Holds down the battery of a cleaning robot that travels to site by trailer.
- The battery is 150 wide, 74 high and weighs 5 kg. It stands on a flat sheet tray; two straps hold it.
- M4 threads in the tray lie 92 mm to each side of the battery's centreline.
- Frame rails stand 111 mm to each side of the centreline, and a glass lid lies 96 mm above the tray.
- Foam pads, 25 x 25 x 4 and pressing with about 40 kPa, go between strap and battery, 58 mm to each side of the centreline.
- A 3 g jolt lifts the battery with 150 N, shared by both straps.
- The battery must come out with a hex key.
- 800 a year.

The strap must press without crushing the case and come off quickly. I bend a hat from a 25 mm strip of 1.2 mm 5052, as wide as the pads.

Inside it is 76.6 high, so a 4 mm pad is squeezed to 2.6 mm on top of the battery. Each pad then presses with about 25 N, which stops rattle and takes up tolerance in the case. The sides stand 0.3 mm off the battery and keep it from shifting sideways.

In the jolt each pad pushes up with 37.5 N, 17.9 mm from the side wall. That gives 670 N mm on a section of 25 x 1.2 mm, or 112 MPa, below the yield of this sheet.

The feet end at ±104, 7 mm short of the rails, with one 4.5 mm hole each.

The part in OpenSCAD (millimetres):

```openscad
// Battery strap.

$fn = 96;

CLEAR_M4 = 4.5;
SHEET = 1.2;
BATTERY = [150, 290, 74];
BATTERY_PLAY = 0.3;
STRAP_W = 25;
STRAP_SCREW = 92;
STRAP_FOOT = 104;
PAD_GAP = 2.6;
SIDES = [1, -1];

eps = 0.1;
margin = 10;
bend = 1.5 * SHEET;

side = BATTERY[0] / 2 + BATTERY_PLAY + SHEET / 2;
top = BATTERY[2] + PAD_GAP + SHEET / 2;
foot = SHEET / 2;

hat = [
    [-STRAP_FOOT - margin, foot], [-side, foot], [-side, top],
    [side, top], [side, foot], [STRAP_FOOT + margin, foot]
];

// Area under the centre line, grown by shift, with concentric bends.
module under_hat(shift) {
    outer = bend + shift;
    inner = bend - shift;
    offset(r = outer) offset(delta = -outer)
        offset(r = -inner) offset(delta = inner)
            offset(delta = shift)
                polygon(concat(hat, [
                    [STRAP_FOOT + margin, -margin],
                    [-STRAP_FOOT - margin, -margin]
                ]));
}

// Sheet along a centre line, bent with an inside radius of one thickness.
module bent_section() {
    intersection() {
        difference() {
            under_hat(SHEET / 2);
            under_hat(-SHEET / 2);
        }
        translate([-STRAP_FOOT, -SHEET])
            square([2 * STRAP_FOOT, top + 3 * SHEET]);
    }
}

difference() {
    rotate([90, 0, 0])
        linear_extrude(height = STRAP_W, center = true)
            bent_section();
    for (way = SIDES)
        translate([way * STRAP_SCREW, 0, -eps])
            cylinder(d = CLEAR_M4, h = SHEET + 2 * eps);
}
```
